This is one of two equal side plates of the bracket that carries a glass lifter's head. Take the tilt axis as datum, with forward and up positive. A tube of 45 mm diameter crosses the plates there, and one of 40 mm crosses at 100 forward, 58 up, where the tilt links pull with up to 36 kN per plate. At 187 forward stands an upright kingpin housing, 54 mm in diameter, from 42 below to 72 above; the plates lie against its flanks, 54 mm apart. A 15 mm index plate sits round the housing with its top at 72 up, and reaches back to 150 forward. Behind the housing, a 12 mm cross plate joins the pair at 126 forward, from 30 below to 62 above. The load is 7.85 kN, 646 mm forward, shared by both plates. We need 120 a year.

All neighbours are welded in, so the plate is a flat profile: S355, 12 mm, laser cut with both holes 0.1 mm over their tubes, which places the tubes for welding.

At 150 mm forward, just behind the kingpin, the plate is about 97 mm deep, and the load has a lever of 496 mm: 3.9 kN m on two plates, or about 105 MPa. Through the hole for the link tube it is about 155 MPa, even if the tube carried nothing.

The front edge ends 8 mm past the kingpin's axis, so the plate covers the line where it touches the round housing and can be welded to it. The top steps down to 57 mm from 150 mm forward on, and the index plate rests on that step.

Round the link tube the radius is 29 mm, which leaves 9 mm of steel; 36 kN on 40 × 12 mm is 75 MPa. Round the tilt tube it is 34 mm, with 11 mm left.

CAD program (build123d, mm):

```python
"""Bracket side."""

import math
from build123d import *

KINGPIN = 187
PLATE = 12
THICK_PLATE = 15
WELD_FIT = 0.1  # a hole is this much larger than the boss that is welded into it
LINK_BOSS_D = 40
TILT_BOSS_D = 45
CRANK = (100, 58)
BARREL_Z = (-42, 72)
SECTOR_BACK = 37


def polar(r, angle, about=(0, 0)):
    return about[0] + r * math.cos(math.radians(angle)), about[1] + r * math.sin(math.radians(angle))


def pierced(face, cuts, plane):
    """cuts: (x, y, d) is a hole, (x, y, length, width[, angle]) a slot, and a list of corners a window."""
    with BuildSketch(plane) as sketch:
        add(face)
        for cut in cuts:
            if isinstance(cut, list):
                add(outline(cut), mode=Mode.SUBTRACT)
                continue
            with Locations(cut[:2]):
                Circle(cut[2] / 2, mode=Mode.SUBTRACT) if len(cut) == 3 else SlotOverall(*cut[2:], mode=Mode.SUBTRACT)
    return sketch.sketch


def outline(corners, cuts=(), plane=Plane.XY):
    """A face through corners (x, y) or (x, y, radius)."""
    turning = sum(a[0] * b[1] - b[0] * a[1] for a, b in zip(corners, [*corners[1:], corners[0]]))
    with BuildSketch() as sketch:
        Polygon(*[c[:2] for c in corners[:: 1 if turning > 0 else -1]], align=None)
        for x, y, *r in corners:
            if any(r):
                fillet(sketch.vertices().sort_by_distance((x, y))[0], r[0])
    return pierced(sketch.sketch, cuts, plane)


def lobes(circles, cuts=(), plane=Plane.XY):
    """A face whose edge runs anticlockwise round circles (x, y, r); r is negative in a hollow, and a corner has none."""
    circles = [(*c, 0)[:3] for c in circles]
    runs = []
    for a, b in zip(circles, [*circles[1:], circles[0]]):
        out = math.degrees(math.atan2(b[1] - a[1], b[0] - a[0]) - math.acos((a[2] - b[2]) / math.dist(a[:2], b[:2])))
        runs.append((polar(a[2], out, a), polar(b[2], out, b)))
    with BuildSketch() as sketch:
        with BuildLine():
            for (start, end), (after, _), circle in zip(runs, [*runs[1:], runs[0]], [*circles[1:], circles[0]]):
                Line(start, end)
                if circle[2]:
                    TangentArc(end, after, tangent=Vector(end) - Vector(start))
        make_face()
    return pierced(sketch.sketch, cuts, plane)


top, front, step = BARREL_Z[1] - THICK_PLATE, KINGPIN + 8, KINGPIN - SECTOR_BACK
edge = [(0, 0, 34), (front, BARREL_Z[0]), (front, top), (step, top), (step, top + 11), (*CRANK, 29)]
with BuildPart() as plate:
    extrude(lobes(edge, [(0, 0, TILT_BOSS_D + WELD_FIT), (*CRANK, LINK_BOSS_D + WELD_FIT)]), PLATE)

result = plate.part
```
